An idler has to carry the tool's twist motion between two parallel shafts in the robot's wrist. They are 120 mm apart, and it sits midway.

Each shaft carries a 30-tooth spur gear, module 2, 20° pressure angle, with teeth from 4 to 18 mm off the housing's cheek. The idler runs on a 17 × 40 × 12 mm ball bearing, which sits on a fixed pin from 6 to 18 mm off the cheek. A 21 mm collar on the pin backs the inner ring from the cheek's side. The cover's inner face is 24.8 mm off the cheek.

Expect 35 N m at peak, in both directions, up to 1,800 rpm, in grease. Play in the mesh counts against the tool's accuracy. Plan on 600 a year.

Midway between the shafts the centres are 60 mm, so the idler also has 30 teeth, over the same 14 mm.

An idler's teeth are loaded on both flanks in every turn. The peak force is 35 / 0.030 = 1,170 N, about 116 MPa at the root, fully reversed, which case-hardened 16MnCr5 bears. The two mesh forces add on the bearing: 2,340 N.

The bearing goes inside the gear, where it sits straight under the teeth. Its seat is ground to 39.988 mm for a light press on the 40 mm ring. A lip 2 mm wide with a 35 mm hole stops the ring on the cheek's side and clears the pin's collar. That leaves a rim of (55 − 40) / 2 = 7.5 mm under the roots, more than the 4.5 mm tooth depth.

The model, in build123d:

```python
"""Idler gear. z runs along its axis, away from the housing's cheek, whose face lies at z = 78."""

import math
from collections import namedtuple
from build123d import *

HERE = Location()


def up(z):
    return Pos(0, 0, z)


def polar(radius, angle, centre=(0, 0)):
    return (centre[0] + radius * math.cos(math.radians(angle)), centre[1] + radius * math.sin(math.radians(angle)))


PITCH = {3: 0.5, 4: 0.7, 5: 0.8, 6: 1, 8: 1.25, 10: 1.5, 12: 1.75, 16: 2, 20: 2.5}
TAP_DRILL = {3: 2.5, 4: 3.3, 5: 4.2, 6: 5, 8: 6.8, 10: 8.5, 12: 10.2, 16: 14, 20: 17.5}
LEAD_IN = 0.5
Flat = namedtuple("Flat", "name at length width depth")
Turned = namedtuple("Turned", "outside inside grooves bore_grooves", defaults=((), (), ()))  # rows (d, from, to); d may be a pair, for a cone
KEYWAY = {5: 2.3, 6: 2.8, 8: 3.3}  # depth in the hub
SPLINE_PLAY = 0.02
BACKLASH = 0.025
Gear = namedtuple("Gear", "module teeth low high blank key spline backlash", defaults=(0, 0, BACKLASH))  # teeth from low to high; spline: teeth in the bore
IDLER = Gear(2, 30, 82, 96, Turned([(64, 82, 96)], [(35, 82, 84), (39.988, 84, 96)]))


def spun(profile, at=HERE):
    """A solid of revolution about z from corners (radius, z), or (radius, z, fillet)."""
    with BuildPart() as body:
        with BuildSketch(Plane.XZ):
            add(outlined(profile))
        revolve(axis=Axis.Z)
    return at * body.part


def outlined(corners, radius=0):
    """A face through corners (x, y) or (x, y, fillet); radius rounds all of them."""
    points = [c[:2] for c in corners]
    if sum(a[0] * b[1] - a[1] * b[0] for a, b in zip(points, points[1:] + points[:1])) < 0:
        points.reverse()
    with BuildSketch() as face:
        Polygon(*points, align=None)
        if radius:
            fillet(face.vertices(), radius)
        for x, y, r in (c for c in corners if len(c) == 3):
            fillet(face.vertices().sort_by_distance((x, y, 0))[0], r)
    return face.sketch


def prism(face, low, high, at=HERE):
    return at * up(low) * Solid.extrude(face.faces()[0], (0, 0, high - low))


def oblong(x, y, radius=0):
    return outlined([(x[0], y[0]), (x[1], y[0]), (x[1], y[1]), (x[0], y[1])], radius)


def drilled(holes):
    """What drills, reamers and taps take away."""
    tools = []
    for kind, d, depth, places in holes:
        core = TAP_DRILL[d] if kind == "tap" else d - 0.3 if kind == "ream" else d
        deep = drill_depth(kind, d, depth)
        profile = [(0, 0), (d / 2, 0), (d / 2, -depth)] + [(core / 2, -depth), (core / 2, -deep)] * (core < d) + [(0, -deep - 0.182 * core * (kind != "flat"))]
        tool = spun(profile)
        tools += [place * tool for place in places]
    return tools


def drill_depth(kind, d, depth):
    return depth + (2 * PITCH[d] if kind == "tap" else 1 if kind == "ream" else 0)


def machine(seats=(), holes=()):
    """Cuts seats, flats and holes from the part that is being built."""
    for s in seats:
        corners = [(x * s.length / 2, y * s.width / 2) for x, y in ((-1, -1), (1, -1), (1, 1), (-1, 1))] if isinstance(s, Flat) else None
        if corners:
            add(prism(outlined(corners, 10), 0, s.depth, s.at), mode=Mode.SUBTRACT)
        else:
            mouth = [(s.d / 2, s.depth - 1), (s.d / 2 + 1, s.depth)] if s.fit else [(s.d / 2, s.depth)]
            add(spun([(0, 0), (s.d / 2, 0), *mouth, (0, s.depth)], s.at), mode=Mode.SUBTRACT)
    for group in holes:
        add(drilled([group]), mode=Mode.SUBTRACT)


def contour(rows, way=1):
    """Corners (radius, z) along rows of a turned piece, with a lead-in at each edge. way: 1 outside, -1 inside."""
    ends = [(d if isinstance(d, tuple) else (d, d), low, high) for d, low, high in rows]
    points = []
    for k, ((d0, d1), low, high) in enumerate(ends):
        before = way * (d0 - ends[k - 1][0][1]) if k else 9
        after = way * (d1 - ends[k + 1][0][0]) if k + 1 < len(ends) else 9
        edge = lambda drop: LEAD_IN if d0 == d1 and d0 and drop > 1.5 else 0
        for r, z in ((d0 / 2 - way * edge(before), low), (d0 / 2, low + edge(before)), (d1 / 2, high - edge(after)), (d1 / 2 - way * edge(after), high)):
            if not points or math.dist(points[-1], (r, z)) > 1e-6:
                points.append((r, z))
    return points


def bore_rows(piece):
    """The inside rows of a turned piece, closed with solid metal up to its top."""
    top = piece.outside[-1][2]
    rows = list(piece.inside) or [(0, piece.outside[0][1], top)]
    return rows + [(0, rows[-1][2], top)] * (rows[-1][2] < top)


def grooved(grooves, way=1):
    """way: 1 outside, -1 inside."""
    for d, low, high in grooves:
        add(spun([(d / 2, low), (d / 2 + 4 * way, low), (d / 2 + 4 * way, high), (d / 2, high)]), mode=Mode.SUBTRACT)


def turned(piece, holes=(), at=HERE):
    with BuildPart() as part:
        add(spun(contour(piece.outside) + contour(bore_rows(piece), -1)[::-1], at))
        grooved(piece.grooves)
        grooved(piece.bore_grooves, -1)
        machine(holes=holes)
    return part.part


def block(x, y, z, radius=0):
    return prism(oblong(x, y, radius), *z)


def involute_half(module, teeth, radius, backlash):
    """Half the angle of a tooth at that radius, in degrees."""
    pitch, involute = module * teeth / 2, lambda a: math.tan(a) - a
    pressure = math.radians(20)
    return math.degrees((math.pi * module / 2 - backlash) / 2 / pitch + involute(pressure) - involute(math.acos(min(1, pitch * math.cos(pressure) / radius))))


def toothed(module, teeth, root, tip, backlash):
    """The outline of involute teeth between two radii, one of them on +x."""
    start = max(root, module * teeth / 2 * math.cos(math.radians(20)))
    flank = [(r, involute_half(module, teeth, r, backlash)) for r in (start, (start + tip) / 2, tip)]
    foot, step, edges = flank[0][1], 360 / teeth, []
    for angle in (k * step for k in range(teeth)):
        for way in (1, -1):
            edges.append(Edge.make_three_point_arc(*[polar(r, angle + way * a) for r, a in flank]))
            if start > root:
                edges.append(Edge.make_line(polar(root, angle + way * foot), polar(start, angle + way * foot)))
        edges.append(Edge.make_line(polar(tip, angle - flank[2][1]), polar(tip, angle + flank[2][1])))
        edges.append(Edge.make_line(polar(root, angle + foot), polar(root, angle + step - foot)))
    return Wire(edges)


def tooth_gaps(module, teeth, low, high, backlash):
    """What a hob takes away."""
    pitch = module * teeth / 2
    return prism(Face(Wire.make_circle(pitch + module + 2), [toothed(module, teeth, pitch - 1.25 * module, pitch + module + 0.05, backlash)]), low, high)


def spline_bore(teeth):
    """What a broach takes from a bore on the pitch circle."""
    return toothed(1, teeth, teeth / 2 - 0.3, teeth / 2 + 1.2, -SPLINE_PLAY)


gear = IDLER
holes = ()

with BuildPart() as wheel:
    add(turned(gear.blank, holes))
    add(tooth_gaps(*gear[:4], gear.backlash), mode=Mode.SUBTRACT)
    if gear.spline:
        add(prism(Face(spline_bore(gear.spline)), gear.blank.inside[0][1], gear.blank.inside[-1][2]), mode=Mode.SUBTRACT)
    if gear.key:
        bore, low, high = gear.blank.inside[0]
        add(block((0, bore / 2 + KEYWAY[gear.key]), (-gear.key / 2, gear.key / 2), (low, high)), mode=Mode.SUBTRACT)

result = wheel.part
```
